- Keeps walls away from one rotor of a toy quadcopter. Datum: rotor axis and the pod's flat underside; x points outward along the arm, z up.
- Pod: two screw points in the underside, for thread-forming screws 2 × 8 mm, at radius 21.4 mm, 22° either side of x.
- A round gear cover, radius 18.5 mm, hangs below the underside. Its tongue, 6 mm wide and 1 mm thick, lies on the underside out to 20.6 mm; the guard must hold it up.
- Blades: radius 115 mm; lowest point z 34 mm near the hub, z 39 to 43 mm at the tips. Their downwash should pass freely.
- Flat walls come from straight ahead along x, or from 45° to either side.
- Bump: 0.7 kg at 0.5 m/s, 0.09 J on one guard, without blade contact.
- Reach at most 175 mm from the axis.
- Removed by the user; 80,000 a year.

A bump should be taken by bending, not breaking, at low mass. I choose PP-GF30, injection moulded in one piece.

Three spokes, 35° apart, run under the blades and then rise to a rail at z 41 mm, level with the tips. The rail's inner face is 17 to 18 mm outside them; the rising part of the spokes is nearer, about 9 mm from the tips. Its straight middle of 111 mm meets a wall ahead. Two 36 mm ends, turned 45°, lie flat on a wall to the side.

The spokes are 5.2 × 5 mm and solid at the root, where bending is greatest. Further out, channels from below leave walls of about 1.1 mm, and the rail is channelled likewise. The gate is on the root, so the glass fibres run along the spokes.

The root is a curved lug, 2.6 mm thick at its two screws, with a shallow pocket for the tongue. I estimate that about 45 N on the rail brings the guard to the blades; this has to be tested.

CAD program (FreeCAD, mm):

```python
"""Guard. The origin lies on the rotor's axis, 10 mm above the pod's underside."""

import math
import FreeCAD as App
import Part
from FreeCAD import Vector

CORNER, ROOT = 0.65, 0.4  # radii inside the mouldings: between walls, and at the roots of ribs and bosses
CLEAR = 2.3
POD_FLOOR = -10
COVER_TONGUE = (20.6, 3, 1)  # the guard holds the cover's outer end up by it: end, half width, thickness
SPOKE, SPOKE_FAN, FAN_CENTRE = (5.2, 5), 35, -5  # the spokes fan out from a point inboard of the rotor's axis
SPOKE_PATH = [(30.5, -12.7), (36, -12.7), (120, 12), (137.8, 31), (141.5, 31)]
RAIL, RAIL_RADIUS, RAIL_STRAIGHT = (6, 5.2), 141, 111
SPOKE_GROOVE, RAIL_GROOVE, GROOVE_ROOF = 2.9, 3.9, 1.1  # the rail and the outer part of each spoke are channels, open underneath
GROOVE_RAMP, GROOVE_END, RAIL_SOLID = (44, 80), 130, 6  # a spoke's channel deepens between these radii, and runs out from the third; the rail's ends stay solid
ROOT_BLEND, RAIL_BLEND = [(31, 10.5), (33.5, 7.4), (36, 5.8), (40, 4.8)], [(130, 4.8), (134, 5.8), (137, 8.4), (139.5, 15)]  # radius, width
GUARD_ROOT, GUARD_SPAN, GUARD_LUG = (18.7, 23.8, 28), 51, 2.6
GUARD_HEEL = 13  # a flat on each end of the root, one of them for the gate
GUARD_SCREWS = [(21.4 * math.cos(math.radians(22)), s * 21.4 * math.sin(math.radians(22))) for s in (-1, 1)]

ORIGIN, UP = Vector(0, 0, 0), Vector(0, 0, 1)


def whole(half):
    """A symmetric outline, anticlockwise, from its half on the +y side."""
    return [(x, -y) for x, y in half] + [(x, y) for x, y in reversed(half)]


def rounded(points, radii, closed=True):
    """The edges of a polyline, each corner rounded to its own radius; 0 leaves it sharp."""
    corners = []
    for i, (at, radius) in enumerate(zip(points, radii)):
        if not radius:
            corners.append((at, None, at))
            continue
        back = (points[i - 1] - at).normalize()
        ahead = (points[(i + 1) % len(points)] - at).normalize()
        angle = back.getAngle(ahead) / 2
        reach = radius / math.tan(angle)
        middle = at + (back + ahead).normalize() * (radius / math.sin(angle) - radius)
        corners.append((at + back * reach, middle, at + ahead * reach))
    edges = []
    for i, (start, middle, end) in enumerate(corners):
        if closed or i > 0:
            edges.append(Part.LineSegment(corners[i - 1][2], start).toShape())
        if middle is not None:
            edges.append(Part.Arc(start, middle, end).toShape())
    return edges


def fillet_polyline(points, radius):
    """The edges of an open polyline with all its corners rounded."""
    return rounded(points, [0] + [radius] * (len(points) - 2) + [0], closed=False)


def band(points, half, radius):
    """The outline at a distance around a polyline that turns left, with round ends."""
    steps = [(b - a).normalize() for a, b in zip(points, points[1:])]
    normals = [Vector(-step.y, step.x, 0) for step in steps]
    mitres = [(a + b) * (1 / (1 + a.dot(b))) for a, b in zip(normals, normals[1:])]
    mitres = [normals[0], *mitres, normals[-1]]
    left = [at + mitre * half for at, mitre in zip(points, mitres)]
    right = [at - mitre * half for at, mitre in zip(points, mitres)]
    edges = fillet_polyline(right, radius + half)
    edges.append(Part.Arc(right[-1], points[-1] + steps[-1] * half, left[-1]).toShape())
    edges += fillet_polyline(left[::-1], radius - half)
    edges.append(Part.Arc(left[0], points[0] - steps[0] * half, right[0]).toShape())
    return Part.Wire(edges)


def along_spoke(section, path=SPOKE_PATH):
    """A section across the path's start, swept along it."""
    points = [Vector(x, 0, z) for x, z in path]
    spine = Part.Wire(fillet_polyline(points, 5))
    return spine.makePipeShell([section.translated(points[0])], True, False)


def fan(shape):
    """A copy of the shape for each spoke."""
    return [shape.rotated(ORIGIN, UP, angle).translated(Vector(FAN_CENTRE, 0, 0)) for angle in (-SPOKE_FAN, 0, SPOKE_FAN)]


def spoke_level(radius):
    (r0, z0), (r1, z1) = next(pair for pair in zip(SPOKE_PATH, SPOKE_PATH[1:]) if radius <= pair[1][0])
    return z0 + (z1 - z0) * (radius - r0) / (r1 - r0)


def spoke_blend(rows):
    """The flare where a spoke meets the root or the rail."""
    sections = []
    for radius, width in rows:
        z, high = spoke_level(radius), SPOKE[1] - 1
        ellipse = Part.Ellipse(Vector(radius, width / 2, z), Vector(radius, 0, z + high / 2), Vector(radius, 0, z))
        sections.append(Part.Wire([ellipse.toShape()]))
    return Part.makeLoft(sections, True, False, False, 8)


def rail_path():
    angle = math.radians(SPOKE_FAN)
    end = (RAIL_RADIUS * math.cos(angle), RAIL_RADIUS * math.sin(angle))
    return [Vector(x + FAN_CENTRE, y, 0) for x, y in whole([end, (RAIL_RADIUS, RAIL_STRAIGHT / 2)])]


def guard_grooves(grow=0):
    """The channels under the spokes and the rail."""
    half, mouth, roof = SPOKE_GROOVE / 2 + grow, -SPOKE[1] / 2 - 0.5, SPOKE[1] / 2 - GROOVE_ROOF + grow
    corners = [(-half - 0.1, mouth), (half + 0.1, mouth), (half - 0.1, roof), (0.1 - half, roof)]
    section = Part.Wire(rounded([Vector(0, y, z) for y, z in corners], [0, 0, CORNER + grow, CORNER + grow]))
    (shallow, deep), knee = GROOVE_RAMP, SPOKE_PATH[2]
    start, end = spoke_level(shallow) - SPOKE[1], spoke_level(GROOVE_END)
    path = [(shallow - 2, start), (shallow, start), (deep, spoke_level(deep)), knee, (GROOVE_END, end), (GROOVE_END + 8, end + 1)]
    grooves = fan(along_spoke(section, path))
    first, *middle, last = rail_path()
    first, last = (at + (toward - at).normalize() * RAIL_SOLID for at, toward in ((first, middle[0]), (last, middle[-1])))
    points = [first, *middle, last]
    bottom = SPOKE_PATH[-1][1] - RAIL[1] / 2 - 0.2
    height = RAIL[1] + 0.2 - GROOVE_ROOF + grow
    wide = RAIL_GROOVE / 2 + grow
    narrow = wide - height * math.tan(math.radians(1))
    under_rail = Part.makeLoft([band(points, wide, 6).translated(Vector(0, 0, bottom)),
                                band(points, narrow, 6).translated(Vector(0, 0, bottom + height))], True, True)
    roof_edges = [e for e in under_rail.Edges if e.CenterOfMass.z > bottom + height - 0.01]
    return [*grooves, under_rail.makeFillet(CORNER + grow, roof_edges)]


inner, bead, outer = GUARD_ROOT
low, rail_z = SPOKE_PATH[0][1], SPOKE_PATH[-1][1]

y, z = SPOKE[0] / 2, SPOKE[1] / 2
section = Part.Wire(rounded([Vector(0, -y, -z), Vector(0, y, -z), Vector(0, y, z), Vector(0, -y, z)], [1.3] * 4))
spoke = along_spoke(section).fuse(spoke_blend(ROOT_BLEND))

rail = Part.Face(band(rail_path(), RAIL[0] / 2, 6).translated(Vector(0, 0, rail_z - RAIL[1] / 2))).extrude(Vector(0, 0, RAIL[1]))
rail = rail.makeFillet(1.4, [e for e in rail.Edges if e.BoundBox.ZLength < 0.01])

profile = [(inner, POD_FLOOR), (inner, POD_FLOOR - GUARD_LUG), (bead, POD_FLOOR - GUARD_LUG), (bead + 0.4, 2 * low - POD_FLOOR), (outer - 1, 2 * low - POD_FLOOR),
           (outer, low - 0.8), (outer, low + 0.8), (outer - 1, POD_FLOOR)]
profile = Part.Face(Part.Wire(rounded([Vector(x, 0, z) for x, z in profile], [0, 0, ROOT + 0.1, 0, 0, 0, 0, 0])))
root = profile.rotated(ORIGIN, UP, -GUARD_SPAN).revolve(ORIGIN, UP, 2 * GUARD_SPAN)
root = root.cut(Part.makeBox(40, 80, 20, Vector(GUARD_HEEL - 40, -40, -25)))

guard = rail.multiFuse([root, *fan(spoke)])
guard = guard.fuse(spoke_blend(RAIL_BLEND).translated(Vector(FAN_CENTRE, 0, 0)))
for groove in guard_grooves():
    guard = guard.cut(groove)
for x, y in GUARD_SCREWS:
    guard = guard.cut(Part.makeCylinder(CLEAR / 2, GUARD_LUG, Vector(x, y, POD_FLOOR - GUARD_LUG)))
end, half, thick = COVER_TONGUE
guard = guard.cut(Part.makeBox(end + 0.2 - (inner - 1), 2 * (half + 0.15), thick + 0.05, Vector(inner - 1, -half - 0.15, POD_FLOOR - thick - 0.05)))

result = guard
Part.show(result)
```
